An electricity meter plugs into its wall box with blades 2.4 mm thick, each gripped by a copper jaw. Copper springs poorly, so each jaw needs a separate spring that adds about 45 N to each of its two leaves with the blade in. The copper carries the current.

Use the M6 bolt axis and the upper face of the jaw's foot as datum. The jaw is a U of strip 20 mm wide. Its legs stand 14.4 mm apart inside at the foot, with 1.5 mm inner bends. The leaves hang between the legs, from 21.2 down to 13.2 mm above the foot. Their backs are 4.6 mm apart, and the blade moves each 0.4 mm outward.

A square nut, 10 mm across and 5 mm high, clamps your part to the foot. The nut must not turn while the bolt is tightened from below.

The box hangs outdoors and gets damp. Plan for 80,000 a year.

Two jobs fall to this piece: pressing the leaves together and holding the nut.

It is a U of C45 strip, 0.8 x 18 mm, cut and folded soft on a multi-slide, then hardened to 45 HRC. At the foot bend, 45 N on a 17.6 mm lever gives 45 x 17.6 / (18 x 0.8² / 6) = 413 MPa, where soft C45 would take a set. Zinc plating resists the damp; baking then drives out hydrogen, which can crack hard steel.

- The arms lean in 14 degrees and meet the leaves 18 mm up. There they turn outward, so a smooth bend rubs the copper instead of a cut edge.
- They are drawn as they sit in the jaw. The tool folds them 1 degree further in, so they press even without a blade. The 45 N is still to be tested.
- They pass 0.3 mm from the nut's upper edges and stop it turning.
- The spring is 14 mm across its foot bends, so the legs keep it straight.

The model, in CadQuery:

```python
"""Jaw spring. Its arms press the leaves together and keep the square nut from turning."""

from math import copysign, cos, radians, sin
import cadquery as cq

JAW_T = 1.5
JAW_GAP = 1.6
SPRING_T = 0.8
SPRING_R = 1.2
SPRING_B = 18
SPRING_LEAN = 14
SPRING_FLARE = 3
M6_CLEAR = 6.6
NUT_W = 10
SPRING_REACH = NUT_W / 2 + (2 * SPRING_R + SPRING_T) * cos(radians(SPRING_LEAN)) - SPRING_R - SPRING_T - JAW_T - JAW_GAP / 2
SPRING_RUN = [(90 + SPRING_LEAN, SPRING_REACH / sin(radians(SPRING_LEAN))), (-2 * SPRING_LEAN, SPRING_FLARE)]


def clip(foot, run, width, t, r):
    """A U of strip: a flat foot, then bends and straights by turns."""
    # Centreline points with their headings: each bend adds its middle and end, each straight its end
    path = [(0, t / 2, 0), (foot, t / 2, 0)]
    for turn, length in run:
        x, z, a = path[-1]
        bend = copysign(r + t / 2, turn)
        for b in (a + radians(turn) / 2, a + radians(turn)):
            path.append((x + bend * (sin(b) - sin(a)), z + bend * (cos(a) - cos(b)), b))
        x, z, a = path[-1]
        path.append((x + length * cos(a), z + length * sin(a), a))

    outer = [(x + t / 2 * sin(a), z - t / 2 * cos(a)) for x, z, a in path]
    inner = [(x - t / 2 * sin(a), z + t / 2 * cos(a)) for x, z, a in reversed(path)]

    # Out along the outer side, back along the inner one
    section = cq.Workplane("XZ").moveTo(*outer[0]).lineTo(*outer[1])
    for i in range(2, len(outer), 3):
        section = section.threePointArc(outer[i], outer[i + 1]).lineTo(*outer[i + 2])
    section = section.lineTo(*inner[0])
    for i in range(1, len(inner) - 1, 3):
        section = section.lineTo(*inner[i]).threePointArc(inner[i + 1], inner[i + 2])
    half = section.lineTo(*inner[-1]).close().extrude(width / 2, both=True)
    return half.mirror("YZ", union=True)


spring = clip(NUT_W / 2, SPRING_RUN, SPRING_B, SPRING_T, SPRING_R)
spring = spring.cut(cq.Workplane("XY").circle(M6_CLEAR / 2).extrude(SPRING_T))

result = spring
```
